A refrigerator door is a steel tray filled with foam and closed on the cold side by a steel plate. This piece runs along the top and bottom edges between tray and plate, and holds the gasket. Two uprights of the same section complete the frame.

Measure inward from the tray's outer face, and down from the door's cold face.

- The tray is 594 wide outside, with a 0.5 wall flush with the cold face.
- The plate is 0.5 thick, its edge 30.5 in. It must lie flush and be supported.
- The gasket's foot lies against the tray wall. It is 2 wide down to 7, then has a barb 0.8 prouder on the inner side, ending at 11.
- Liquid foam must not enter the gasket's groove.
- The gasket pulls with about 23 N on this length.
- Little heat may pass from tray to plate. 12,000 a year.

Tray and plate must not touch, so the piece is plastic. It has one section along its whole length, so I extrude it in PVC and saw the ends at 45° to meet the uprights.

The face strip is 2 mm thick and puts 27.5 mm of plastic between the gasket groove and the plate. At 30 mm in, it steps down by 0.5 to a ledge 10 mm wide, where the plate lies flush and is bonded by the foam.

The tray's wall serves as one side of the groove, and a leg of the section makes the other. The groove is 2 mm wide down to 7, then 3 mm wide below. The barb springs out under that shoulder with 0.2 mm to spare, so the gasket pushes in and stays. At 11.5 the leg turns outward to the tray wall and closes the groove's bottom, which keeps the foam out. The long edge is 593 mm, the tray's inside width.

The model, in OpenSCAD:

```openscad
// Cross door frame.

$fn = 96;

SKIN = 0.5;
DOOR_W = 594;
GROOVE = 2;
BARB_D = 7;
FRAME_W = 30;
FRAME_LAP = 10;
FRAME_D = 13;
FRAME_T = 2;
FRAME_IN = 5;
BARB = -SKIN - GROOVE;
DOOR_FRAME = [
    [0, BARB],
    [0, -FRAME_W],
    [-SKIN, -FRAME_W],
    [-SKIN, -FRAME_W - FRAME_LAP],
    [-FRAME_T, -FRAME_W - FRAME_LAP],
    [-FRAME_T, -FRAME_IN],
    [-FRAME_D, -FRAME_IN],
    [-FRAME_D, -SKIN],
    [1.5 - FRAME_D, -SKIN],
    [1.5 - FRAME_D, BARB - 1],
    [-BARB_D, BARB - 1],
    [-BARB_D, BARB]
];
length = DOOR_W;

// 45 degree mitres at both ends
module mitre() {
    rotate([90, 0, 0])
        linear_extrude(height = 4 * FRAME_D, center = true)
            polygon([[-length / 2, 0], [length / 2, 0], [0, -length / 2]]);
}

intersection() {
    rotate([90, 0, 90])
        linear_extrude(height = length, center = true)
            polygon(DOOR_FRAME);
    mitre();
}
```
